One of three equal bars round a 6 mm commutator, this part passes up to 31 A from a brush to the 0.62 mm winding wire that loops past its front end. The two brushes stand opposite each other, are 2.5 mm wide round the commutator and, with the rotor's end play, sweep 3.8 mm along it; no bar may ever touch both. An insulating body will be moulded round the bars and must hold each against about 2 N at 22,000 rpm, within 1.2 mm in front of the brush track and 0.9 mm behind it, and 300,000 bars are needed a year.

Copper carries the current and can be closed hot over the enamelled wire. Strip of 0.5 mm leaves some depth for skimming and wear.

The track is 4.3 mm long, so the brush keeps 0.25 mm from either end. Across, the bar measures 4.9 mm, or 110° of the circle. The brushes leave 180 − 49 = 131° between them, so 21° remain before a bar could bridge both.

To hold it in the moulding, the bar runs on 0.7 mm in front at full width, for a collar to cover. Behind, a toe 2.4 mm wide and 0.9 mm long slopes 0.7 mm inward, so that insulation can close over it.

A tang 1.6 mm wide leads forward and turns back as a hook with a 0.62 mm gap, the wire's own size. It stays straight in the mould and is bent only once the wire is there.

CAD program (OpenSCAD, mm):

```openscad
// Segment.

$fn = 96;
eps = 0.01;

WIRE_D = 0.62;
COMM_D = 6;
TRACK_L = 4.3;
SEGMENT_T = 0.5;
SEGMENT_W = 4.9;
SEGMENT_H = 1.4;
KEEPER_LAP = 0.7;
TOE_W = 2.4;
TOE_L = 0.9;
TOE_DROP = 0.7;
HOOK_W = 1.6;
HOOK_GAP = WIRE_D;
HOOK_NECK = 1.9;
HOOK_LEG = 0.6;

// A copper bar about +x, its track from z = 0 to the rear, with a toe that slopes inward there and its child as the section of its neck and hook.
module segment() {
    outer = COMM_D / 2;
    inner = COMM_D / 2 - SEGMENT_T;
    end = TRACK_L + TOE_L;

    intersection() {
        rotate_extrude() {
            children();
            polygon([
                [outer, -KEEPER_LAP], [outer, TRACK_L], [outer - TOE_DROP, end],
                [inner - TOE_DROP, end], [inner, TRACK_L], [inner, -KEEPER_LAP]
            ]);
        }
        translate([outer - SEGMENT_H, 0, 0])
            rotate([90, 0, 90])
                linear_extrude(COMM_D) {
                    translate([-HOOK_W / 2, -COMM_D])
                        square([HOOK_W, COMM_D]);
                    translate([-TOE_W / 2, 0])
                        square([TOE_W, end + eps]);
                    translate([-SEGMENT_W / 2, -KEEPER_LAP])
                        square([SEGMENT_W, TRACK_L + KEEPER_LAP]);
                }
    }
}

module hook() {
    a = COMM_D / 2 - SEGMENT_T;
    b = COMM_D / 2;
    c = b + HOOK_GAP;
    d = c + SEGMENT_T;
    mid = (b + c) / 2;
    step = 360 / $fn;

    polygon(concat(
        [[a, 0], [b, 0]],
        [for (t = [180 : step : 360]) [mid + (c - b) / 2 * cos(t), -HOOK_NECK + (c - b) / 2 * sin(t)]],
        [[c, HOOK_LEG - HOOK_NECK], [d, HOOK_LEG - HOOK_NECK]],
        [for (t = [360 : -step : 180]) [mid + (d - a) / 2 * cos(t), -HOOK_NECK + (d - a) / 2 * sin(t)]]
    ));
}

segment() hook();
```
